- Two steel plates, each 4 mm thick, carry a track's rollers. This part keeps them 159 mm apart where no roller does.
- Datum: the inner plate's face. There the seat is a 16 mm hole with flats 14 mm apart, backed by a 2.5 mm wall with an 11 mm hole. The outer plate, at 159 mm, has a round 15 mm seat.
- The track's guide horns run 35 mm above the axis and may sag by 15 mm.
- Side load: 0.55 kN when the robot turns on the spot. Each joint is clamped with up to 20 kN.
- The outer plate is removed for track changes, from outside only.
- Mud and rain. Yearly need: 160.

Clamping rules here, not the side load: 0.55 kN on a 22 mm bar is under 2 MPa. Drawn 6061 bar is light, turns fast and is stiff enough. It is anodised against mud, except on the clamped faces.

- **Diameter.** 22 mm leaves a shoulder round the seats. At the inner, smaller one, 20 kN on about 156 mm² is 128 MPa, against a yield of about 240 MPa. The horns keep 24 mm of room, so a 15 mm sag doesn't touch.
- **Spigots.** 3.5 mm long in 4 mm plates, so the bolt heads clamp the plates and not the spigots. Two flats on the inner one stop the bar from turning while the outer bolt is undone.
- **Threads.** M10 at both ends behind a 10 mm counterbore. An M10 × 30 bolt still engages 17 mm of thread through plate and wall, which aluminium needs.

The model, in FreeCAD:

```python
"""Frame spacer."""

import math
import FreeCAD as App
import Part
from FreeCAD import Vector

SIDES = (-1, 1)
PITCH = {3: 0.5, 4: 0.7, 5: 0.8, 6: 1, 8: 1.25, 10: 1.5, 12: 1.75}
AXLE_L = 159
INNER_SEAT, SEAT_FLATS, OUTER_SEAT = 16, 14, 15  # holes that take the spigots of axles and spacers; the flats hold them while their bolts are turned
SPIGOT_L, SPIGOT_PLAY = 3.5, 0.3
AXLE_TAP, AXLE_DRILL, AXLE_BORE, AXLE_BORE_L, AXLE_SINK = 33, 39, 10.5, 10, 11  # M10 in each end, counterbored so that the bolt has a length to stretch
SPACER_D = 22


def half_section(corners):
    """A turned piece's half section, from (diameter, z) corners."""
    points = [Vector(d / 2, 0, z) for d, z in corners]
    return Part.Face(Part.makePolygon(points + points[:1]))


def drilled(d, mouth, depth, tap=0, tap_depth=0):
    """Half section corners of a blind hole on the axis, from its point to its mouth; depths are signed along z."""
    point = [(0, mouth + depth + math.copysign(0.18 * d, depth)), (d, mouth + depth)]
    return point + ([(d, mouth + tap_depth), (tap, mouth + tap_depth), (tap, mouth)] if tap else [(d, mouth)])


def axle_tap(mouth, way):
    """Half section corners of the counterbored M10 hole in an axle's end."""
    floor = mouth + way * AXLE_BORE_L
    return [*drilled(10 - PITCH[10], mouth, way * AXLE_DRILL, 10, way * AXLE_TAP)[:-1], (10, floor), (AXLE_BORE, floor), (AXLE_BORE, mouth + way * (AXLE_SINK - AXLE_BORE) / 2), (AXLE_SINK, mouth)]


corners = [(SPACER_D - 1, 0), (SPACER_D, 0.5), (SPACER_D, AXLE_L - 0.5), (SPACER_D - 1, AXLE_L)]

inner, outer, end = INNER_SEAT - SPIGOT_PLAY, OUTER_SEAT - SPIGOT_PLAY, AXLE_L + SPIGOT_L
section = half_section([*axle_tap(-SPIGOT_L, 1), (inner - 1, -SPIGOT_L), (inner, 0.5 - SPIGOT_L), (inner, 0), *corners,
                        (outer, AXLE_L), (outer, end - 0.5), (outer - 1, end), *axle_tap(end, -1)[::-1]])
bar = section.revolve(Vector(0, 0, 0), Vector(0, 0, 1), 360)
for s in SIDES:
    x = s * ((SEAT_FLATS - SPIGOT_PLAY) / 2 + 1)
    bar = bar.cut(Part.makeBox(2, INNER_SEAT, SPIGOT_L, Vector(x - 1, -INNER_SEAT / 2, -SPIGOT_L)))

result = bar
Part.show(result)
```
